A thermal fuse guards an oven against overheating. It only works if it lies firmly on the cavity's outer wall, and this part holds it there.
- Datum: an M3 stud, 6 mm long, on the flat wall.
- Fuse: 6 mm across and 30 mm long in a soft glass-fibre sleeve, lying on the wall. Its axis is parallel to the wall and passes 14 mm from the stud.
- The stud's nut has a captive washer 6.5 mm across.
- Press the fuse with 5 to 15 N and keep it from rolling sideways.
- On the fuse's side there are 28 mm free from the stud; on the other side 11 mm.
- The wall may reach about 255 °C in a fault.
- 200,000 a year.

The force must last through years of heating, so this is a leaf spring of 0.4 mm stainless 301 strip, 12 mm wide, made in a progressive die.

Its end is bent into a roof of 90 degrees. The two slopes touch the round fuse on both sides of its top, which presses it down and stops it rolling. The bends have a 2.6 mm radius on the strip's middle line, to suit hard strip.

The roof is formed 0.4 mm lower than the fuse needs. From the washer's edge to the fuse the leaf is 10.75 mm long, with a stiffness of 3EI/L³ = 30 N/mm. The 0.4 mm therefore gives about 12 N at most, with some 400 MPa at the washer, well within spring-hard strip.

A 3.6 mm hole takes the stud.

CAD program (FreeCAD, mm):

```python
"""Sensor clip. A leaf with a 90 degree roof, drawn 0.4 lower than it sits: it presses the fuse on the wall with 10 N."""

import FreeCAD as App
import Part
from FreeCAD import Vector
from math import cos, radians, sin, sqrt, tan

M3_CLEAR = 3.6
CLIP_REACH = 14
CLIP_T = 0.4
FUSE_D = 6

rise = FUSE_D / 2 + (FUSE_D + CLIP_T) / 2 / sin(radians(45)) - CLIP_T / 2 - 0.4
radius = 6.5 * CLIP_T  # bend radius at mid-thickness

half = CLIP_T / 2
foot = CLIP_REACH - rise
top = half + rise
tip = half / sqrt(2)

# Centres of the bends
foot_center = Vector(foot - radius * tan(radians(22.5)), -6, half + radius)
roof_center = Vector(CLIP_REACH, -6, top - radius * sqrt(2))


def bend(center, r, start, end):
    """Arc of the section about a bend's centre, from start to end in degrees."""
    return Part.Arc(
        *[
            center + Vector(r * cos(radians(a)), 0, r * sin(radians(a)))
            for a in (start, (start + end) / 2, end)
        ]
    )


foot_under = bend(foot_center, radius + half, -90, -45)
roof_under = bend(roof_center, radius - half, 135, 45)
roof_over = bend(roof_center, radius + half, 45, 135)
foot_over = bend(foot_center, radius - half, -45, -90)

end_under = Vector(-5, -6, 0)
end_over = Vector(-5, -6, CLIP_T)
tip_under = Vector(CLIP_REACH + 5 - tip, -6, top - 5 - tip)
tip_over = Vector(CLIP_REACH + 5 + tip, -6, top - 5 + tip)

section = [
    Part.LineSegment(end_under, foot_under.StartPoint),
    foot_under,
    Part.LineSegment(foot_under.EndPoint, roof_under.StartPoint),
    roof_under,
    Part.LineSegment(roof_under.EndPoint, tip_under),
    Part.LineSegment(tip_under, tip_over),
    Part.LineSegment(tip_over, roof_over.StartPoint),
    roof_over,
    Part.LineSegment(roof_over.EndPoint, foot_over.StartPoint),
    foot_over,
    Part.LineSegment(foot_over.EndPoint, end_over),
    Part.LineSegment(end_over, end_under),
]

leaf = Part.Face(Part.Wire([s.toShape() for s in section])).extrude(Vector(0, 12, 0))
result = leaf.cut(Part.makeCylinder(M3_CLEAR / 2, CLIP_T))
Part.show(result)
```
